Design the face half of a toy robot's round head. Origin: the head's centre; front is -y. The rear half meets it at y = 0.

- Rear half: two 2.3 mm tapping screws from behind at x ±17.6, z -8, with locating sockets 1.2 deep.
- Eyes: two oval lenses, 10.4 x 11.6, at x ±10.9, z 2.1, on a common bridge with its front at y -12.6. One 2.3 x 8 screw at x 0, z -6.7 comes from behind; its head seats at y -10.2.
- Crown: a smoked cap, 29.6 x 28 with 10.5 corners, let into the top. Its tabs reach x ±17, undersides at z 12.6.
- Torso: a split roof, up to 1.5 thick, top at z -21.3, with a 16.2 hole and keyways 4.2 wide. The head doesn't turn, and four leads pass through.
- Pull: 70 N upward for ten seconds, shared with the rear half.
- White; a friendly face; 100,000 a year.

The torso's roof closes round the neck, so the flange can be wider than its hole. At 21 across under a 16.2 hole it overlaps by 2.4 except at the keys, and the head can't be pulled out while the torso is shut. The full neck is 16 outside and 12.6 inside; 70 N over its 76 mm² is under 1 MPa. A key, 4 wide, stops it turning.

The part is moulded in ABS with 1.8 walls and leaves the mould along y. Face, eye sockets and smile come from the cavity; hollow, eye holes and crown opening from the core.

The eye screw's pilot is cored to y -22.3, which would come through the sunk face. A ball nose of 5.9 sits just there and leaves about 2 over the pilot's end. A full ball would be widest at y -21.3 while the face just below it lies at y -20.5, so its underside would catch in the cavity by 0.1. From its widest section, 5.9 across, the nose therefore runs straight back into the face, with 1 degree of draft. The crown's tabs rest on shelves inside, so closing the head traps it without a screw. Webs tie the two screw bosses to the wall.

CAD program (FreeCAD, mm):

```python
"""Head front."""

import math
import FreeCAD as App
import Part
from FreeCAD import Vector

SIDE = App.Placement(Vector(0, 0, 0), App.Rotation(Vector(1, 1, 1), 120))  # sketches in y and z, heights along x
FRONT = App.Placement(Vector(0, 0, 0), App.Rotation(Vector(1, 0, 0), 90))  # sketches in x and z, heights toward the front
UPRIGHT = App.Placement(Vector(0, 0, 0), App.Rotation(Vector(0, 0, 1), 90))  # sketches in y and -x, heights along z
SIDES = (1, -1)
LIMB_DRAFT, SHELL_DRAFT, PIN_DRAFT = 1.5, 1, 0.6  # degrees
PILOT = 1.8
BOSS = 4.6
SPIGOT = 1.2
HEAD, HEAD_WALL = (24.6, 23.1), 1.8  # half width; half height and depth
EAR = [(9.6, 17), (9, 26.2, 3), (5.8, 26.8), (5.4, 28, 0.8), (0, 28.3)]
AERIAL_X, AERIAL_Z, AERIAL_BALL, AERIAL_STALK = 22.6, 21.1, 5.1, 2.7
FACE, FACE_Z, FACE_STEP = (22, 18.4), -1.8, 0.45
EYE_AT = (10.9, 2.1)
EYE = (5.2, 5.8)
EYE_SOCKET = [(0, 21.55), (5.8, 21.55), (7.2, 22), (9.4, 25), (0, 25)]
NOSE_AT, NOSE = (-21.3, -6.7), 2.95
SMILE = (8.3, -11.3, -13.4, -14.6)  # half width, corners, upper and lower lip
CROWN = [(14.8, -14, 10.5), (14.8, 14, 10.5)]
CROWN_TAB = (17, 3.5, 12.6, 13.9)
COLLAR, COLLAR_Z = 12.7, -21.2
NECK, NECK_BORE, NECK_FLANGE, NECK_KEY = 8, 6.3, (10.5, -24.5, -23.1), (4, 10.2)  # keys: width, reach
HEAD_SCREW = (17.6, -8)
EYE_PLATE_Y = -12.6
EYE_PLATE = 1.2


def lean(depth, draft):
    return depth * math.tan(math.radians(draft))


def both(half):
    """A counter-clockwise outline from its +x half, which is given from the bottom up."""
    return half + [(-row[0], *row[1:]) for row in half[::-1] if row[0]]


def frame(u0, u1, v0, v1):
    (u0, u1), (v0, v1) = sorted((u0, u1)), sorted((v0, v1))
    return [(u0, v0), (u1, v0), (u1, v1), (u0, v1)]


def drawn_in(corners, insets):
    """The corners of a counter-clockwise polygon whose sides have each moved in by their own amount."""
    ways = [(b - a).normalize() for a, b in zip(corners, corners[1:] + corners[:1])]
    return [corner + (ways[k] * insets[k - 1] - ways[k - 1] * insets[k]) * (1 / ways[k - 1].cross(ways[k]).z) for k, corner in enumerate(corners)]


def outline(rows, wall=0.0):
    """A face through rows (u, v) or (u, v, corner radius), counter-clockwise, drawn in by wall."""
    corners = [Vector(row[0], row[1], 0) for row in rows]
    corners = drawn_in(corners, [wall] * len(rows)) if wall else corners
    ends = []
    for k, (row, p) in enumerate(zip(rows, corners)):
        if len(row) > 2 and row[2]:
            a, b = (corners[k - 1] - p).normalize(), (corners[(k + 1) % len(rows)] - p).normalize()
            radius, half = max(row[2] - math.copysign(1, b.cross(a).z) * wall, 0.3), a.getAngle(b) / 2
            start, end = p + a * (radius / math.tan(half)), p + b * (radius / math.tan(half))
            middle = p + (a + b).normalize() * (radius * (1 / math.sin(half) - 1))
            ends.append((start, [Part.Arc(start, middle, end).toShape()], end))
        else:
            ends.append((p, [], p))
    edges = []
    for (_, arc, end), (start, _, _) in zip(ends, ends[1:] + ends[:1]):
        edges += arc + [Part.LineSegment(end, start).toShape()]
    return Part.Face(Part.Wire(edges))


def prism(rows, foot, top, at=App.Placement(), draft=0.0, wall=0.0):
    """The outline from height foot to top over a plane. It narrows toward top by draft; a negative draft widens it."""
    low = outline(rows, wall).translated(Vector(0, 0, foot))
    if not draft:
        return low.extrude(Vector(0, 0, top - foot)).transformed(at.toMatrix())
    high = outline(rows, wall + lean(abs(top - foot), draft)).translated(Vector(0, 0, top))
    return Part.makeLoft([low.OuterWire, high.OuterWire], True, True).transformed(at.toMatrix())


def oval(u, v, radii, foot, top, at, draft=LIMB_DRAFT, wall=0.0):
    """An elliptic prism, drafted like prism."""
    rims = []
    for height, less in [(foot, wall), (top, wall + lean(abs(top - foot), draft))]:
        centre = Vector(u, v, height)
        axes = [Vector(radii[0] - less, 0, 0), Vector(0, radii[1] - less, 0)]
        major, minor = sorted(axes, key=lambda axis: axis.Length, reverse=True)
        rims.append(Part.Wire([Part.Ellipse(centre + major, centre + minor, centre).toShape()]))
    return Part.makeLoft(rims, True, True).transformed(at.toMatrix())


def turned(rows, at=App.Placement(), u=0, v=0, wall=0.0):
    """Rows (radius, height, corner radius) revolved about the normal of a plane, through its point u, v. wall draws in all but the axis."""
    section = outline(rows_in(rows, wall) if wall else rows)
    solid = section.revolve(Vector(0, 0, 0), Vector(0, 1, 0), 360)
    stand = App.Placement(Vector(u, v, 0), App.Rotation(Vector(1, 0, 0), 90))
    return solid.transformed((at * stand).toMatrix())


def rows_in(rows, wall):
    corners = [Vector(row[0], row[1], 0) for row in rows]
    insets = [wall if a.x or b.x else 0 for a, b in zip(corners, corners[1:] + corners[:1])]
    return [(round(p.x, 6), p.y, max(row[2] - wall, 0.3) if len(row) > 2 else 0) for p, row in zip(drawn_in(corners, insets), rows)]


def post(u, v, d, tip, root, at=App.Placement(), draft=PIN_DRAFT):
    """A boss, or the core pin of a hole: d across at height tip, thicker toward root."""
    return turned([(0, tip), (d / 2, tip), (d / 2 + lean(abs(root - tip), draft), root), (0, root)], at, u, v)


def pilot(u, v, mouth, bottom, at=App.Placement(), d=PILOT):
    """The core pin of a tapping screw's hole; it has the pilot size at its mouth."""
    way = math.copysign(1, bottom - mouth)
    return post(u, v, d + 0.04 - 2 * lean(abs(bottom - mouth), PIN_DRAFT), bottom, mouth - way, at)


def skull(wall=0.0):
    """An ellipsoid about the ear axis."""
    a, b = HEAD[0] - wall, HEAD[1] - wall
    arc = Part.Arc(Part.Ellipse(Vector(0, 0, 0), a, b), 0, math.pi).toShape()
    axis = Part.LineSegment(Vector(-a, 0, 0), Vector(a, 0, 0)).toShape()
    return Part.Face(Part.Wire([arc, axis])).revolve(Vector(0, 0, 0), Vector(1, 0, 0), 360)


def aerial_ball(radius):
    ball = Part.makeSphere(radius)
    ball.Placement = App.Placement(Vector(AERIAL_X, 0, AERIAL_Z), App.Rotation(Vector(0, 0, 1), 90))
    return ball


def head_body():
    """Skull, ears, aerial and neck as one solid."""
    flange, low, high = NECK_FLANGE
    body = skull().cut(Part.makeBox(60, 60, 20, Vector(-30, -30, COLLAR_Z + 1 - 20)))
    body = body.fuse(turned([(r, -x, *corner) for r, x, *corner in EAR[::-1]] + EAR, SIDE))
    body = body.fuse(post(0, -AERIAL_X, 2 * AERIAL_STALK, AERIAL_Z, EAR[2][0], UPRIGHT, 0))
    body = body.fuse(aerial_ball(AERIAL_BALL))
    neck = [(0, low - 0.2), (flange, low + 0.1), (flange, high - 0.1), (NECK, high), (NECK, COLLAR_Z)]
    body = body.fuse(turned([*neck, (COLLAR, COLLAR_Z + 0.15), (COLLAR, COLLAR_Z + 4), (0, COLLAR_Z + 4)], UPRIGHT))
    return body.removeSplitter()


def head_rooms():
    """The hollows in skull, ears, neck and aerial ball."""
    (root, _), (rim, shoulder, corner), (_, face) = EAR[:3]
    rooms = skull(HEAD_WALL)
    rooms = rooms.fuse(turned([(0, -face), (rim, -shoulder, corner), (root, 0), (rim, shoulder, corner), (0, face)], SIDE, wall=HEAD_WALL))
    rooms = rooms.fuse(post(0, 0, 2 * NECK_BORE, NECK_FLANGE[1] - 1, COLLAR_Z + 5, UPRIGHT, 0))
    rooms = rooms.fuse(aerial_ball(AERIAL_BALL - HEAD_WALL))
    return rooms.removeSplitter()


def crown_opening():
    return prism(both(CROWN), CROWN_TAB[2] + 1, 30, wall=-0.1)


def head_shell():
    """The plain front half, with the crown's opening."""
    shell = head_body().cut(head_rooms()).cut(crown_opening())
    return shell.common(Part.makeBox(80, 40, 80, Vector(-40, -40, -40)))


def neck_key(at):
    """Keeps the head facing forward."""
    width, reach = NECK_KEY
    return prism(frame(-width / 2, width / 2, NECK_FLANGE[2] - 0.5, COLLAR_Z + 0.5), NECK - 1, reach, at)


def crown_shelves(at):
    reach, _, under, _ = CROWN_TAB
    return [prism(frame(side * (reach - 3.5), side * (reach + 4), under - 1.4, under - 0.1), 0, 20, at, -PIN_DRAFT).common(skull(HEAD_WALL / 2)) for side in SIDES]


def eye_axis(side):
    """A plane through the head's centre, square to an eye's line of sight."""
    x, z = EYE_AT
    sight = Vector(side * x, -math.sqrt(HEAD[1] ** 2 - x * x - z * z), z)
    return App.Placement(Vector(0, 0, 0), App.Rotation(Vector(0, 0, 1), sight))


def face_cuts():
    """The sunk face, the eye sockets and the smile."""
    half, corners, upper, lower = SMILE
    left, right = Vector(-half, 0, corners), Vector(half, 0, corners)
    lips = [Part.Arc(left, Vector(0, 0, lower), right).toShape(), Part.Arc(right, Vector(0, 0, upper), left).toShape()]
    smile = Part.Face(Part.Wire(lips)).extrude(Vector(0, -30, 0)).cut(skull(FACE_STEP + 0.4))
    sunk = oval(0, FACE_Z, FACE, 0.5, 30, FRONT, -SHELL_DRAFT).cut(skull(FACE_STEP))
    return [sunk, smile, *(turned(EYE_SOCKET, eye_axis(side)) for side in SIDES)]


def nose():
    """The front half of a ball. From its widest section it runs back into the wall, so that it leaves the cavity."""
    (y, z), slant, depth = NOSE_AT, NOSE * math.sqrt(0.5), 2
    ball = Part.Arc(Vector(0, y - NOSE, z), Vector(slant, y - slant, z), Vector(NOSE, y, z)).toShape()
    corners = [Vector(NOSE, y, z), Vector(NOSE + lean(depth, SHELL_DRAFT), y + depth, z), Vector(0, y + depth, z), Vector(0, y - NOSE, z)]
    section = Part.Face(Part.Wire([ball] + [Part.LineSegment(p, q).toShape() for p, q in zip(corners, corners[1:])]))
    return section.revolve(Vector(0, 0, z), Vector(0, 1, 0), 360).cut(skull(HEAD_WALL / 2))


def make_head_front():
    x, z = HEAD_SCREW
    # for a screw, with a web to the wall
    boss = post(x, z, BOSS, -SPIGOT, 20, FRONT).fuse(prism(frame(x, x + 7, z - 0.55, z + 0.55), 0, 20, FRONT, -PIN_DRAFT))
    boss = boss.common(skull(HEAD_WALL / 2))
    head = head_shell()
    for cut in face_cuts():
        head = head.cut(cut)
    head = head.fuse(nose())
    for part in [*crown_shelves(FRONT), neck_key(FRONT)]:
        head = head.fuse(part)
    for part in [boss, boss.mirror(Vector(0, 0, 0), Vector(1, 0, 0))]:
        head = head.fuse(part)
    head = head.fuse(post(0, NOSE_AT[1], BOSS, -EYE_PLATE_Y, -NOSE_AT[0], FRONT))  # carries the eyes
    head = head.removeSplitter()
    for side in SIDES:
        head = head.cut(pilot(side * x, z, -SPIGOT, 11, FRONT))
    head = head.cut(pilot(0, NOSE_AT[1], -EYE_PLATE_Y, 1 - NOSE_AT[0], FRONT))
    for side in SIDES:
        head = head.cut(oval(side * EYE_AT[0], EYE_AT[1], EYE, -EYE_PLATE_Y - EYE_PLATE, 30, FRONT, wall=-0.1))
    return head.removeSplitter()


result = make_head_front()
Part.show(result)
```
